We're building the frame of a crate gripper, and two of these beams tie its side beams together. That makes 800 a year.

The side beams are steel, 60 mm square, level with this one, and their inner faces are 680 mm apart. A 10 mm steel plate, reaching 145 mm each way from mid-length, rests on top and hangs the frame from the robot. The side beams load each end with up to 3 kN, up or down, when the gripper squeezes. An air cylinder's bracket, 12 mm thick, grips the beam all round, 290 mm from mid-length, and twists it with up to 330 N m.

Hoses run below, held by a clip with one M6 screw, 165 mm from mid-length. Every kilo comes off the robot's payload.

The beam is both twisted and bent, so I want a closed section: S235 square tube, 60 x 60 x 3 mm. Its walls enclose about 3,230 mm², and 330 N m gives 330,000 / (2 × 3,230 × 3) = 17 MPa. Bending asks more. The 3,000 N at an end act 195 mm from the plate's edge and make 585 N m; over a section modulus of about 12,000 mm³ that is 49 MPa, which S235 bears easily. The beam weighs about 3.5 kg.

The tube has the side beams' height, so the frame is flush above and below. It is sawn square to 680 mm and welded between them.

A 3 mm wall holds few turns of an M6 thread. The underside therefore has a 9 mm hole, 165 mm from the middle, for a blind rivet nut. It also lets air out while the closed ends are welded, so there is no separate vent.

The part in build123d (millimetres):

```python
"""Head cross beam. It runs along z, with mid-length at the origin; its underside faces -y."""

from typing import NamedTuple
from build123d import *

class Holes(NamedTuple):
    """Like holes in the face at that level of a plane; side 1 if the face looks along the plane's normal."""
    spots: list
    level: float
    side: int
    d: float
    depth: float
    kind: str = "through"  # or blind, tapped, tapped through, port, reamed, reamed home (down to the drill's point)
    sink: tuple = ()  # counterbore: diameter, depth
    plane: Plane = Plane.XY
    pitch: float = 0  # of a fine thread

    def places(self, lift=0):
        return [self.plane.location * Pos(x, y, self.level + self.side * lift) * Rot(0 if self.side > 0 else 180, 0, 0) for x, y in self.spots]


PITCH = {3: 0.5, 4: 0.7, 5: 0.8, 6: 1, 8: 1.25, 10: 1.5, 12: 1.75, 16: 2, 20: 2.5}
TAP_DRILL = {3: 2.5, 4: 3.3, 5: 4.2, 6: 5, 8: 6.8, 10: 8.5, 12: 10.2, 16: 14, 20: 17.5}
BEAM = 60
BEAM_WALL = 3
BEAM_Y = 370
CROSS_L = 2 * BEAM_Y - BEAM
NUT_HOLES = Holes([(0, 165)], BEAM / 2, 1, 9, BEAM_WALL, plane=Plane.XZ)


def lathe(points):
    """A body of revolution about z from (radius, z) corners."""
    return Solid.revolve(Face(Wire.make_polygon([(r, 0, z) for r, z in points])), 360, Axis.Z)


def drill_depth(holes):
    """Size and full depth of the drill that goes first."""
    pitch = holes.pitch or PITCH.get(holes.d, 0)
    if holes.kind in ("tapped", "tapped through", "port"):
        return holes.d - pitch if holes.pitch else TAP_DRILL[holes.d], holes.depth + (2 * pitch if holes.kind == "tapped" else 0)
    if "reamed" in holes.kind:
        return round(holes.d) - (0.2 if holes.d < 13 else 0.5), holes.depth + (2 if holes.kind == "reamed" else 0)
    return holes.d, holes.depth


def thread_depth(holes):
    return min(holes.depth, 10) if holes.kind == "port" else holes.depth


def drill(*patterns):
    tools = []
    for holes in patterns:
        d, depth = drill_depth(holes)
        mouth = [(0, 1), (holes.sink[0] / 2, 1), (holes.sink[0] / 2, -holes.sink[1]), (holes.d / 2, -holes.sink[1])] if holes.sink else [(0, 1), (holes.d / 2, 1)]
        if "through" in holes.kind:
            end = [(holes.d / 2, -depth - 1), (0, -depth - 1)]
        else:
            step = [(holes.d / 2, -thread_depth(holes)), (d / 2, -thread_depth(holes))] if d < holes.d else []
            end = [*step, (d / 2, -depth - (holes.kind == "port")), (0, -depth - 0.3 * d)]
        tool = lathe(dict.fromkeys(mouth + end))
        tools += [place * tool for place in holes.places()]
    add(tools, mode=Mode.SUBTRACT)


def tube_piece(w, h, wall, length, *holes):
    with BuildPart() as tube:
        with BuildSketch():
            RectangleRounded(w, h, 2 * wall)
            RectangleRounded(w - 2 * wall, h - 2 * wall, wall, mode=Mode.SUBTRACT)
        extrude(amount=length / 2, both=True)
        if holes:
            drill(*holes)
    return tube.part


result = tube_piece(BEAM, BEAM, BEAM_WALL, CROSS_L, NUT_HOLES)
```
